Needed: 20 a year of the piece that keeps the inner rings of two axle bearings apart in a wheelchair's drive housing. The bearings are 19.05 by 41.28 by 11.11 mm, and their outer rings sit against shoulders 52.78 mm apart, measured from the first shoulder as datum. The axle between them is 19.06 mm across, the inner rings' faces reach out to 28 mm, and the housing's bore between the shoulders is 36 mm. Screws at the axle's ends clamp the whole stack through this piece with up to 15 kN, and it turns with the axle. The bearings are sealed, but damp air from a pool reaches the housing.

Once clamped, the length has to equal the distance between the housing's shoulders, 52.78 mm. Shorter, the clamping screws would load the balls sideways; longer, the outer rings would be loose on their shoulders.

A plain sleeve turned from 6061-T6 bar is enough. The bore is 19.5 mm, which slides over the axle with 0.22 mm all round and leaves the centring to the bearings. The outside is 27 mm, so that it bears on the inner rings alone and stays 0.5 mm inside their edge.

That leaves 274 mm² of section. At 15 kN the stress is 55 MPa, against about 240 for the alloy, so it is strong enough. But with a modulus of 69 GPa that stress squeezes the sleeve by 0.04 mm, and one made to 52.78 mm would end up that much too short. So the length is 52.82 mm, and each sleeve is faced 0.04 to 0.06 mm longer than the shoulder distance measured in its own housing. At 15 kN that leaves it at most 0.02 mm long. The bearings' end play can take that up, but the axle is 0.01 mm over their bore, and that press fit may leave them none. So turn the axle by hand once it is clamped, and if it binds, face the sleeve back toward 0.04 mm over. Steel would squeeze a third as much, but the added length makes up for that, and steel weighs nearly three times as much. Both ends are faced in one setting with the bore, to keep them square.

The model, in build123d:

```python
"""Bearing spacer."""

from build123d import *

BASE = (Align.CENTER, Align.CENTER, Align.MIN)
R12_W = 11.11
HOUSING_LENGTH = 75
SPACER_D = 27
SQUEEZE = 0.04  # 15 kN shortens the sleeve by this; face each one 0.04 to 0.06 over its own housing's shoulder distance


def drill(holes):
    for hole in holes:
        with Locations(Plane(hole.at, z_dir=hole.along)):
            Cylinder(hole.d / 2, hole.depth, align=BASE, mode=Mode.SUBTRACT)
            if hole.beyond:
                Cylinder(hole.core / 2, hole.depth + hole.beyond, align=BASE, mode=Mode.SUBTRACT)
                with Locations((0, 0, hole.depth + hole.beyond)):
                    Cone(hole.core / 2, 0, 0.3 * hole.core, align=BASE, mode=Mode.SUBTRACT)


def outline(corners, plane=Plane.XY):
    """A polygon; a corner with a third number is rounded to that radius."""
    with BuildSketch(plane) as sketch:
        Polygon(*[corner[:2] for corner in corners], align=None)
        for corner in corners:
            if len(corner) > 2:
                fillet(sketch.vertices().sort_by_distance((*corner[:2], 0))[0], corner[2])
    return sketch.sketch


def half_section(corners):
    """Corners (radius, z) of a turned piece."""
    return outline(corners, Plane.XZ)


def sleeve(bore, d, length):
    return [(bore / 2, 0), (d / 2, 0), (d / 2, length), (bore / 2, length)]


BEARING_SPACER_SECTION = sleeve(19.5, SPACER_D, HOUSING_LENGTH - 2 * R12_W + SQUEEZE)
section = BEARING_SPACER_SECTION
holes = ()

with BuildPart() as piece:
    revolve(half_section(section), Axis.Z)
    drill(holes)

result = piece.part
```
